- Carries the display, keys and switches of a spin coater, and closes the window they hang through. Solvent may drip on it.
- Datum, in mm: the window's middle; (across, up the slope).
- Cabinet: a flat slope, 350 × 125, with a 314 × 94 window. M3 threads at (−165, 0 and 165; ±55). A foam gasket 6 wide rings the window, held to 1 thick by spacers.
- Display at (−68, 9.5): frame 96.8 × 39.5, held on four 4.2 standoffs, 93 × 55 apart. Its bezel, 118 × 63, has M3 screws on 108 × 29.
- Keypad at (61, 0): 108 square, M3 studs on 80 × 80, rear socket 22.5 × 6 centred 28 below its middle.
- Buttons, M16 with 20 mm nuts: (134; 36, 5.5 and −29).
- Lamp M8 (−145, 36); toggle M6 (−145, 11).
- An M4 earth stud is needed.
- Buttons take 3 N.
- 100 a year.

One flat plate places every control and presses the gasket. It is 2 mm 5052 aluminium, laser cut in one pass with all its openings, then painted. Standoffs and earth stud press straight into this metal, so the front needs no extra screws for them. Paint all over would spoil the earth bond, and the lowest button switches the mains: so the five press holes are masked before painting and, on the back, a circle 12 mm across round the stud's hole. Standoffs and stud go in after the paint, and the earth connection sits on bare metal.

At 340 × 120 mm it covers the window by 13 mm on every side, enough for the gasket and for six 3.4 mm screw holes outside the opening. It stays within the slope.

The display opening is 97.4 × 40.1 mm, 0.3 mm clear of the frame all round. Besides its four stud holes, the keypad needs only a 30 × 12 mm slot for its plug, so the plate stays closed behind most of the keys.

The standoff holes lie under the bezel and the 4 mm stud hole at (95, 10) under the keypad, which hide the pressed heads.

Button holes are 16.2 mm, toggle 6.2 and lamp 8.2. The START nut reaches 46 mm up, 1 mm inside the window's edge, so the filled panel drops in whole.

The part in build123d (millimetres):

```python
"""Control panel."""

from build123d import *

CLEAR = {3: 3.4, 4: 4.5, 5: 5.5, 6: 6.6}  # clearance holes
PANEL_W, PANEL_H, PANEL_T, PANEL_R = 340, 120, 2, 5
PANEL_SCREWS = [(x, y) for x in (-165, 0, 165) for y in (-55, 55)]
DISPLAY_AT, KEYPAD_AT = (-68, 9.5), (61, 0)
START_AT, STOP_AT, POWER_AT = [(134, y) for y in (36, 5.5, -29)]
LAMP_AT, TOGGLE_AT = [(-145, y) for y in (36, 11)]
BEZEL_SCREWS = (108, 29)
LCD_HOLES = (93, 55)
LCD_FRAME = (96.8, 39.5)
LCD_CUT = [side + 0.6 for side in LCD_FRAME]
LCD_STANDOFF_D = 4.2  # press holes; these four and the earth stud's are masked before painting
KEYPAD_STUDS = 80
KEYPAD_SOCKET_Y = -28
KEYPAD_CUT = (30, 12, 2)
PANEL_STUD = (95, 10)  # earth stud under the keypad; the back (z = 0) is masked 12 across round it before painting
BUTTON_THREAD = 16
TOGGLE_THREAD = 6
LAMP_THREAD = 8


def corners(across, along, at=(0, 0)):
    return [(at[0] + i * across / 2, at[1] + j * along / 2) for i in (-1, 1) for j in (-1, 1)]


with BuildPart() as panel:
    with BuildSketch():
        RectangleRounded(PANEL_W, PANEL_H, PANEL_R)
        with Locations(DISPLAY_AT):
            Rectangle(*LCD_CUT, mode=Mode.SUBTRACT)
        with Locations((KEYPAD_AT[0], KEYPAD_AT[1] + KEYPAD_SOCKET_Y)):
            RectangleRounded(*KEYPAD_CUT, mode=Mode.SUBTRACT)
    extrude(amount=PANEL_T)
    with Locations(*PANEL_SCREWS, *corners(KEYPAD_STUDS, KEYPAD_STUDS, KEYPAD_AT), *corners(*BEZEL_SCREWS, DISPLAY_AT)):
        Hole(CLEAR[3] / 2)
    with Locations(corners(*LCD_HOLES, DISPLAY_AT)):
        Hole(LCD_STANDOFF_D / 2)
    with Locations(PANEL_STUD):
        Hole(4 / 2)
    with Locations(START_AT, STOP_AT, POWER_AT):
        Hole(BUTTON_THREAD / 2 + 0.1)
    with Locations(TOGGLE_AT):
        Hole(TOGGLE_THREAD / 2 + 0.1)
    with Locations(LAMP_AT):
        Hole(LAMP_THREAD / 2 + 0.1)

result = panel.part
```
